- Front end of a servo motor: mounts it, carries the front bearing and the brake. z runs rearward from the mounting face.
- Machine: 142 square, spigot 130 j6 x 3.5, four 11 mm holes on a 165 circle. M10 x 20 screws go in from behind.
- Bearing 52 outside, 15 wide, from z = 14. Ahead of it turns a ring of 29, with a flinger of 37.4 from z = 6.5 to 11.5; splash must stay out.
- Brake, 90 across, face at z = 31, M5 threads at (±32.5, 0) and (0, ±32.5), 4 mm dowel at (0, 41). Its 52 mm pilot must clamp the bearing.
- Housing from z = 59: bore 137, 7.5 deep; 4 mm dowel at (31, -66); four M6 studs in line with the mounting holes, ending at z = 40.
- Winding heads reach forward to z = 39, radius 61.
- 1,115 N at the bearing, 56 Nm.
- 5,000 a year.

Screws from behind call for a gap between flange and housing, so the body is a flange, a neck and a rear plate. The neck is an octagon 138 across flats: its flat lies 13.5 mm from each screw's axis, room for an M10 head, and 30 mm stays clear up to the studs.

A 10 mm flange and a solid hub would be porous as a pressure casting. I pour A356 into a die with four slides for the neck, then turn both sides.

The front floor is 4 mm thick, and sixteen ribs tie the hub to the wall round it. These ribs are 3 mm thick, 2.7 at their outer tips, where they run into the wall, and the eight webs across the front groove are 3: gravity wants about that, and at 2.2 they would be 0.8 short and not fill reliably. The ribs still clear the 11 mm seats of the brake's screws by 0.4. The brake's seat lies at z = 30.8, so the brake stands 0.2 off it and its screws clamp the bearing. The pilot centres the brake, so its dowel gets a radial slot and only clocks it. A 38 mm chamber and a 29.6 bore leave 0.3 round flinger and ring, as a labyrinth. The rear spigot's groove squeezes a 2 mm O-ring to 1.5.

CAD program (CadQuery, mm):

```python
"""Front shield."""

import cadquery as cq
from math import cos, radians, sin, sqrt, tan

FRAME = 142
HALF = FRAME / 2
BODY_R = 22
FRONT_STOCK = 1.2
SLOPE = tan(radians(1.5))  # draft of cast walls
CLEAR = {3: 3.4, 4: 4.5, 5: 5.5, 6: 6.6}
DRILL_POINT = 140
BOLT_CIRCLE, BOLT_HOLE = 165, 11
CORNER = BOLT_CIRCLE / 2 / sqrt(2)
FLANGE_T, FLANGE_R, FLANGE_EDGE = 10, 12, 0.5
SPIGOT_D, SPIGOT_H = 130, 3.5
GROOVE_OUT, GROOVE_IN, GROOVE_FLOOR, BRIDGE_W = 122, 111, 9, 18
POCKET_D, POCKET_FLOOR = 103, 11.5
HUB_D, HUB_Z, HUB_BORE = 47, 2.5, 29.6
RIB_T, RIB_TOP, RIB_SWEEP, RIB_PITCH = 3, 3, 9, 21
RIB_ANGLES = [45 + 90 * fan + RIB_PITCH * (k - 1.5) for fan in range(4) for k in range(4)]
WEB_T, WEB_TOP = 3, 0.5  # thick enough to fill by gravity, as is RIB_T
NECK_AF, NECK_RIB, NECK_BLEND, PLATE_Z, NUT_SEAT = 138, 3, 1.5, 48, 48.6
BRAKE_CIRCLE = 65
BRAKE_SEAT = 11
FRONT_WALL, BRIDGE_CORE = 4, 59
FRONT_BEARING, FRONT_BEARING_Z = (25, 52, 15), 14  # 6205
RELIEF_D, RELIEF_Z = 38, 6  # chamber of the labyrinth
BRAKE_Z, BRAKE_CLAMP = 31, 0.2  # the brake stands so far off the shield, so that its screws clamp the bearing's outer ring
BRAKE_FACE = BRAKE_Z - BRAKE_CLAMP
BRAKE_DOWEL, BRAKE_DOWEL_Z = (0, 41), 29.5  # on a boss of the upper inner rib
DOWEL_SLOT_L, DOWEL_SLOT_W = 4.8, 4.05  # radial: the brake's pilot centres it, and its dowel only clocks it
ROD_POCKET, ROD_LEAD_IN = 6, 8.6
HOUSING_Z = 59
OUTER_WALL = 3
VOID_D = 141
VOID_FROM = 36.5
REGISTER_D = 137
REGISTER_PLAY = 0.07
PILOT_H, PILOT_BORE = 7, 129  # the rear spigot, which enters the housing
SEAL_BORE = 134
SEAL_GROOVE = 3
SEAL_AT = 3.5
DOWEL_D = 4
DOWEL_AT = (31, -66)
SIGNS = [(1, 1), (-1, 1), (-1, -1), (1, -1)]
CORNERS = [(CORNER * i, CORNER * j) for i, j in SIGNS]
QUARTERS = [0, 90, 180, 270]
DIAGONALS = [45, 135, 225, 315]


def polar(radius, angle):
    return radius * cos(radians(angle)), radius * sin(radians(angle))


def level(z):
    return cq.Workplane("XY", origin=(0, 0, z))


def placed(part, points):
    """Copies of a part, moved to the points."""
    places = [cq.Location(cq.Vector(*point)) for point in points]
    return cq.Workplane(obj=cq.Compound.makeCompound([s.moved(p) for p in places for s in part.solids().vals()]))


def around(part, angles):
    """Copies of a part, turned about Z."""
    places = [cq.Location(cq.Vector(0, 0, 0), cq.Vector(0, 0, 1), angle) for angle in angles]
    return cq.Workplane(obj=cq.Compound.makeCompound([s.moved(p) for p in places for s in part.solids().vals()]))


def outline(points):
    """The face within corners (u, v) or (u, v, corner radius)."""
    corners = [point[:2] for point in points]
    face = cq.Sketch().polygon([*corners, corners[0]])
    for u, v, radius in (point for point in points if len(point) == 3):
        face = face.reset().vertices(cq.selectors.NearestToPointSelector((u, v, 0))).fillet(radius)
    return face.reset()


def revolved(points):
    """A half section through (radius, z) corners, revolved about Z."""
    return cq.Workplane("XZ").placeSketch(outline(points)).revolve(360, (0, 0, 0), (0, 1, 0))


def ring(bore, outside, z0, z1):
    a, b = bore / 2, outside / 2
    return revolved([(a, z0), (b, z0), (b, z1), (a, z1)])


def cone(d0, d1, z0, z1):
    """A cast boss or core pin."""
    return revolved([(0, z0), (d0 / 2, z0), (d1 / 2, z1), (0, z1)])


def point_of(d):
    return d / 2 / tan(radians(DRILL_POINT / 2))


def blind_hole(d, depth, drill, drill_depth):
    """A tapped or reamed hole down from z = 0, and the drill's hole below it."""
    return revolved([(0, 1), (d / 2, 1), (d / 2, -depth), (drill / 2, -depth), (drill / 2, -drill_depth), (0, -drill_depth - point_of(drill))])


DOWEL_DRILL, DOWEL_DEPTH, DOWEL_DRILLED, DOWEL_PLAY = 3.8, 5.5, 6.5, 0.03


def dowel_hole():
    """In a shield, which slips onto the housing's dowel."""
    return blind_hole(DOWEL_D + DOWEL_PLAY, DOWEL_DEPTH, DOWEL_DRILL, DOWEL_DRILLED)


def corner_void():
    """One of the four channels of the housing's section, in which the tie rods run."""
    wall = HALF - OUTER_WALL
    void = outline([(VOID_FROM, VOID_FROM), (wall, VOID_FROM), (wall, wall, BODY_R - OUTER_WALL), (VOID_FROM, wall)])
    return void.circle(VOID_D / 2, mode="s").reset().vertices("<X or <Y").fillet(2).reset()


def pilot_profile(z, way):
    """A shield's spigot, from its end to the face that bears on the housing at z."""
    r = (REGISTER_D - REGISTER_PLAY) / 2
    return [(r - 0.5, z + way * PILOT_H), (r, z + way * (PILOT_H - 0.5)), (r, z)]


def pilot_cut(z, way):
    """What the lathe takes off round a shield's spigot."""
    end, out = z + way * PILOT_H, z + way * (PILOT_H + 2)
    return revolved([(PILOT_BORE / 2 - 1, end), *pilot_profile(z, way), (FRAME, z), (FRAME, out), (PILOT_BORE / 2 - 1, out)])


def seal_groove(z, way):
    return ring(SEAL_BORE, REGISTER_D + 1, z + way * SEAL_AT - SEAL_GROOVE / 2, z + way * SEAL_AT + SEAL_GROOVE / 2)


FRONT_SPIGOT = [(SPIGOT_D / 2 - 0.5, -SPIGOT_H), (SPIGOT_D / 2, 0.5 - SPIGOT_H), (SPIGOT_D / 2, 0)]
FRONT_BORE = [(FRONT_BEARING[1] / 2 + 0.5, BRAKE_FACE), (FRONT_BEARING[1] / 2, BRAKE_FACE - 0.5), (FRONT_BEARING[1] / 2, FRONT_BEARING_Z),
              (RELIEF_D / 2, FRONT_BEARING_Z), (RELIEF_D / 2, RELIEF_Z), (HUB_BORE / 2, RELIEF_Z), (HUB_BORE / 2, HUB_Z - 1.5)]
BRAKE_SCREWS = [polar(BRAKE_CIRCLE / 2, 90 * k) for k in range(4)]
BRAKE_FACE_D = BRAKE_CIRCLE + 13
ROD_MOUTH_Z = HOUSING_Z + FRONT_STOCK - ROD_POCKET


def face_rib():
    """One rib of the flange's face: level from the hub outward, then sweeping up to the ring."""
    inner, outer, top, foot = HUB_D / 2 - 0.5, POCKET_D / 2 + 0.5, 1 - SPIGOT_H, POCKET_FLOOR + 1
    thin, thick = RIB_T / 2 - (RIB_TOP - top + 1) * SLOPE, RIB_T / 2 + (foot - RIB_TOP) * SLOPE
    draft = cq.Workplane("YZ").polyline([(-thin, top - 1), (thin, top - 1), (thick, foot), (-thick, foot)]).close().extrude(HALF)
    return (
        cq.Workplane("XZ")
        .moveTo(inner, RIB_TOP)
        .lineTo(outer - RIB_SWEEP, RIB_TOP)
        .tangentArcPoint((outer, top), relative=False)
        .lineTo(outer, foot)
        .lineTo(inner, foot)
        .close()
        .extrude(RIB_T, both=True)
        .intersect(draft)
    )


def blade(r0, r1, thickness, tip, foot):
    """A drafted radial web from z = tip to z = foot."""
    thin, thick = thickness / 2, thickness / 2 + abs(foot - tip) * SLOPE
    return (
        cq.Workplane("YZ", origin=(r0, 0, 0))
        .polyline([(-thin, tip), (thin, tip), (thick, foot), (-thick, foot)])
        .close()
        .extrude(r1 - r0)
    )


def cast_front_shield():
    """The gravity die casting: four slides form the neck, and the hub is cast solid, under a riser."""
    front, back, boss = -SPIGOT_H - FRONT_STOCK, HOUSING_Z + PILOT_H + FRONT_STOCK, BRAKE_FACE + FRONT_STOCK
    floor, seat = POCKET_FLOOR + FRONT_WALL, FRONT_BEARING[1] / 2 - FRONT_STOCK

    # flange and rear plate, with the waist between them
    flange = level(-FRONT_STOCK).rect(FRAME, FRAME).extrude(FLANGE_T + 3).edges("|Z").fillet(FLANGE_R)
    plate = level(HOUSING_Z + FRONT_STOCK).rect(FRAME, FRAME).extrude(PLATE_Z - HOUSING_Z - 3).edges("|Z").fillet(BODY_R)
    near, far = 10 * SLOPE, 30 * SLOPE
    waist = revolved([(0, FLANGE_T + near), (HALF - 10, FLANGE_T + near), (HALF + 30, FLANGE_T - far),
                      (HALF + 30, PLATE_Z + far), (HALF - 10, PLATE_Z - near), (0, PLATE_Z - near)])
    shield = flange.union(plate).cut(waist)

    # neck and its four ribs
    neck = (
        level(FLANGE_T - 1)
        .polygon(8, NECK_AF / cos(radians(22.5)))
        .extrude(PLATE_Z - FLANGE_T + 2)
        .rotate((0, 0, 0), (0, 0, 1), 22.5)
    )
    reach = NECK_AF / 2 + 1
    shield = shield.union(neck)
    shield = (
        shield.edges(cq.selectors.BoxSelector((-reach, -reach, 0), (reach, reach, HOUSING_Z), boundingbox=True))
        .filter(lambda e: e.BoundingBox().zlen < 1)
        .fillet(NECK_BLEND)
    )
    root = (NECK_RIB + 0.6) / 2
    crest = root - (HALF - NECK_AF / 2 + 1) / tan(radians(84))
    neck_rib = (
        level(FLANGE_T - 1)
        .polyline([(NECK_AF / 2 - 1, -root), (HALF, -crest), (HALF, crest), (NECK_AF / 2 - 1, root)])
        .close()
        .extrude(PLATE_Z - FLANGE_T + 2)
    )
    shield = shield.union(around(neck_rib, QUARTERS))

    # both spigots
    shield = shield.union(cone(SPIGOT_D + 2 * FRONT_STOCK - 0.2, SPIGOT_D + 2 * FRONT_STOCK + 0.2, front, 1))
    shield = shield.union(cone(REGISTER_D + 2 * FRONT_STOCK + 0.2, REGISTER_D + 2 * FRONT_STOCK - 0.2, HOUSING_Z, back))

    # pocket round the hub, and the groove with its bridges
    lean = (POCKET_FLOOR - front) * SLOPE
    shield = shield.cut(revolved([(0, front), (POCKET_D / 2, front), (POCKET_D / 2 - lean, POCKET_FLOOR, 1.5), (HUB_D / 2 + lean, POCKET_FLOOR, 1),
                                  (HUB_D / 2, HUB_Z - FRONT_STOCK), (0, HUB_Z - FRONT_STOCK)]))
    groove = (
        revolved([(GROOVE_IN / 2, front), (GROOVE_OUT / 2, front), (GROOVE_OUT / 2 - lean, GROOVE_FLOOR, 1), (GROOVE_IN / 2 + lean, GROOVE_FLOOR, 1)])
        .cut(around(blade(POCKET_D / 2, HALF, BRIDGE_W, front - 1, GROOVE_FLOOR + 1), DIAGONALS))
        .cut(around(blade(POCKET_D / 2, HALF, WEB_T, WEB_TOP, GROOVE_FLOOR + 1), RIB_ANGLES[::4] + RIB_ANGLES[3::4]))
    )
    shield = shield.cut(groove)
    shield = shield.union(around(face_rib(), RIB_ANGLES))
    shield = shield.union(placed(cone(10, 10.8, BRAKE_SEAT - FRONT_STOCK, POCKET_FLOOR + 1), BRAKE_SCREWS))

    # room for bearing, brake and end turns
    shield = shield.cut(revolved([(0, FRONT_BEARING_Z + FRONT_STOCK), (seat - 0.3, FRONT_BEARING_Z + FRONT_STOCK), (seat + 0.3, boss), (seat + 5.6, boss), (seat + 6.2, floor, 1.5),
                                  (PILOT_BORE / 2 - (back - floor) * SLOPE, floor, 2), (PILOT_BORE / 2, back), (0, back)]))
    shield = shield.union(placed(cone(10.4, 9.4, floor - 1, boss), BRAKE_SCREWS))
    shield = shield.union(placed(cone(8.4, 7.6, floor - 1, BRAKE_DOWEL_Z), [BRAKE_DOWEL]))
    shield = shield.union(around(blade(BRAKE_CIRCLE / 2 + 4, PILOT_BORE / 2 + 1, 3, BRAKE_Z - 4, floor - 1), QUARTERS))

    # the bridges are cored from behind
    core = (
        cq.Workplane("XY", origin=(BRIDGE_CORE, 0, floor + 2.5))
        .placeSketch(cq.Sketch().rect(7, BRIDGE_W - 5).vertices().fillet(2.5).reset())
        .extrude(RIB_TOP - floor - 2.5, taper=3)
    )
    shield = shield.cut(around(core, DIAGONALS))
    rod_pocket = level(HOUSING_Z + FRONT_STOCK).placeSketch(corner_void()).extrude(-ROD_POCKET, taper=4)
    shield = shield.cut(around(rod_pocket, QUARTERS))
    return shield.cut(placed(cone(BOLT_HOLE - 2.2, BOLT_HOLE - 3.2, -FRONT_STOCK, FLANGE_T - 3.2), CORNERS))


shield = cast_front_shield()
shield = shield.cut(revolved([(POCKET_D / 2 - 2, -SPIGOT_H), *FRONT_SPIGOT, (FRAME, 0), (FRAME, -9), (POCKET_D / 2 - 2, -9)]))
flange_face = shield.faces("|Z").filter(lambda f: abs(f.Center().z) < 1e-4).val()
shield = shield.newObject(flange_face.outerWire().Edges()).chamfer(FLANGE_EDGE)
shield = shield.cut(ring(0, HUB_D + 2, 0, HUB_Z))
shield = shield.cut(revolved([(0, BRAKE_Z + 2), (BRAKE_FACE_D / 2, BRAKE_Z + 2), (BRAKE_FACE_D / 2, BRAKE_FACE), *FRONT_BORE, (0, FRONT_BORE[-1][1])]))
shield = shield.cut(pilot_cut(HOUSING_Z, 1))
shield = shield.cut(seal_groove(HOUSING_Z, 1))

shield = shield.cut(placed(cone(BOLT_HOLE, BOLT_HOLE, 0, NUT_SEAT), CORNERS))  # the same drill spot-faces the washer's seat
shield = shield.cut(placed(cone(CLEAR[6], CLEAR[6], NUT_SEAT, HOUSING_Z), CORNERS))
shield = shield.cut(placed(cone(CLEAR[6] - 1, ROD_LEAD_IN, ROD_MOUTH_Z - (ROD_LEAD_IN - CLEAR[6] + 1) / 2, ROD_MOUTH_Z), CORNERS))

shield = shield.cut(level(0).pushPoints(BRAKE_SCREWS).circle(CLEAR[5] / 2).extrude(BRAKE_Z + 1))
shield = shield.cut(level(0).pushPoints(BRAKE_SCREWS).circle(BOLT_HOLE / 2).extrude(BRAKE_SEAT))  # seat of the sealing ring

shield = shield.cut(placed(dowel_hole(), [(*DOWEL_AT, HOUSING_Z), (*BRAKE_DOWEL, BRAKE_DOWEL_Z)]))
# the brake's hole is opened to a slot
shield = shield.cut(level(BRAKE_DOWEL_Z).center(*BRAKE_DOWEL).slot2D(DOWEL_SLOT_L, DOWEL_SLOT_W, 90).extrude(-DOWEL_DEPTH))

result = shield
```
